Seven lines enter the foot of a mast above a spray booth. This part closes the mast's side there and holds their glands; 40 are needed a year.

Datum: the top of the base plate beside the lifting rod's axis; y runs backward.

- Glands: M20 for a 12 mm air hose; M16 for a 10 mm high-voltage cable and two 8 mm hoses; M12 for two 4 mm hoses and a 3 mm fibre. Their threads are 7 mm long, and the largest hexagon is 24 mm across flats.
- The part stands on the base plate. A mast post begins at y = 137, and the front cover lies at y = -76.
- The cover's side lies against the outer face. From y = -31 backward it is cut away up to 168 mm above the base plate.
- Load: a pull by hand on any line.
- Zone 2, with solvent vapour.

The glands are screwed in from outside, where a fitter can reach them, so I tap the panel itself and need no nuts inside the mast. A 5 mm plate gives a little over three turns of their 1.5 mm thread and lets the 7 mm shanks come right through.

It is cut by laser from S235 and welded to the base plate. At 180 mm high, it stands 12 mm behind the cover's edge and leaves no gap there. It runs from y = -60 to y = 135, 2 mm short of the post.

The holes lie in three rows, 50 mm apart, with 45 mm between neighbours in a row. Even beside the 24 mm hexagon there is room for a spanner. Paint and solvent share the lowest row, and the high-voltage cable enters in the top row, away from them.

The part in CadQuery (millimetres):

```python
"""Service panel, drawn lying flat: x is the brief's y, y is the height above the base plate, and the outer face is z = 5."""

import cadquery as cq

UPRIGHT = 80
UPRIGHT_Y = 177
UPRIGHT_FACE = UPRIGHT_Y - UPRIGHT / 2
SERVICE_T = 5
SERVICE_H = 180
SERVICE_FRONT = -60
LINES = {
    "high voltage": (10, "black rubber", (0, 140), -24, (-10, -10)),
    "speed fibre": (3, "orange plastic", (45, 140), -16, (-11, 3)),
    "turbine air": (12, "blue plastic", (0, 90), -7, (0, 0)),
    "paint pilot": (4, "red plastic", (45, 90), 2.5, (9, -9)),
    "solvent pilot": (4, "green plastic", (90, 90), 8, (-8, 12)),
    "paint": (8, "white plastic", (0, 40), 15.5, (14, 3)),
    "solvent": (8, "white plastic", (45, 40), 25, (3, 14)),
}


def gland_size(line):
    return 20 if line > 10 else 16 if line > 6 else 12


panel = (
    cq.Workplane("XY", origin=(SERVICE_FRONT, 0, 0))
    .box(UPRIGHT_FACE - 2 - SERVICE_FRONT, SERVICE_H, SERVICE_T, centered=False)
    .edges("|Z")
    .edges(">Y")
    .fillet(6)
)
for line, _, spot, _, _ in LINES.values():
    panel = (
        panel.faces(">Z")
        .workplane(origin=(0, 0, SERVICE_T))
        .pushPoints([spot])
        .hole(gland_size(line))
    )

result = panel
```
